Where a pulling line leaves the box of a rehabilitation glove and dives to a fingertip, it needs a guide that keeps it off the lid's edge. The guide is held in the box's side wall, in two 1.1 mm holes, 3 mm apart and level, with 4 mm of depth. They lie 2 mm below the rim; the lid on top is 2 mm thick and flush with the wall. The 0.5 mm braided line comes in just above the lid and turns down by up to about 75°. A jerk loads the guide with about 28 N: 20 N back toward the box and 20 N down. Skin and line touch it. Each glove has five in use and two spares, so 210 are made a year.

The line bends sharply here under load, so it should ride on round, smooth metal. I coil the guide from one piece of 1 mm drawn 304 wire and tumble it.

Two legs go 4 mm into the wall, turn up through knees of 1.2 mm radius and carry an eye of one and a half turns, bent round a 2 mm pin. The eye's middle stands 5.4 mm above the legs, which is 1.4 mm above the lid. The turns lie 1.1 mm apart, just clear of each other. Because the coil starts on one stem and ends on the other, both cut ends are in the wall, away from line and skin, and the line can't twist the eye.

The backward pull bends the wire where it leaves the wall. The line rides 4.7 mm above the legs, and 20 N × 4.7 mm over two wires is about 480 MPa. Drawn wire bears that; annealed wire would yield at about half.

The model, in CadQuery:

```python
"""Wall eyelet. A coiled eye on two bent stems, which holds the line off the lid's edge; its origin lies on the wall, between its legs."""

import math

import cadquery as cq

LID_T = 2
WIRE_D = 1
EYE_R = 1.5
EYE_LEG = 4
EYE_KNEE = 1.2
EYE_TURNS, EYE_PITCH = 1.5, 1.1
EYE_DROP, EYE_UP = 2, 1.4  # the legs below the rim, the eye's middle above the lid
EYE_RISE = EYE_DROP + LID_T + EYE_UP
EYE_LENGTH = EYE_TURNS * EYE_PITCH


def V(x, y, z):
    return cq.Vector(x, y, z)


# Both cut ends lie in the wall, away from line and skin
coil = []
for k in range(19):
    turn = 2 * math.pi * EYE_TURNS * k / 18
    coil.append(
        V(
            EYE_KNEE + EYE_LENGTH * k / 18,
            EYE_R * math.cos(turn),
            EYE_RISE + EYE_R * math.sin(turn),
        )
    )

out = EYE_LENGTH
path = cq.Wire.assembleEdges(
    [
        cq.Edge.makeLine(V(-EYE_LEG, EYE_R, 0), V(0, EYE_R, 0)),
        cq.Edge.makeTangentArc(V(0, EYE_R, 0), V(1, 0, 0), V(EYE_KNEE, EYE_R, EYE_KNEE)),
        cq.Edge.makeLine(V(EYE_KNEE, EYE_R, EYE_KNEE), V(EYE_KNEE, EYE_R, EYE_RISE)),
        cq.Edge.makeSpline(coil, tangents=[V(0, 0, 1), V(0, 0, -1)]),
        cq.Edge.makeLine(V(out + EYE_KNEE, -EYE_R, EYE_RISE), V(out + EYE_KNEE, -EYE_R, EYE_KNEE)),
        cq.Edge.makeTangentArc(V(out + EYE_KNEE, -EYE_R, EYE_KNEE), V(0, 0, -1), V(out, -EYE_R, 0)),
        cq.Edge.makeLine(V(out, -EYE_R, 0), V(-EYE_LEG, -EYE_R, 0)),
    ]
)

eyelet = (
    cq.Workplane("YZ", origin=(-EYE_LEG, EYE_R, 0))
    .circle(WIRE_D / 2)
    .sweep(path, transition="transformed")
)

result = eyelet
```
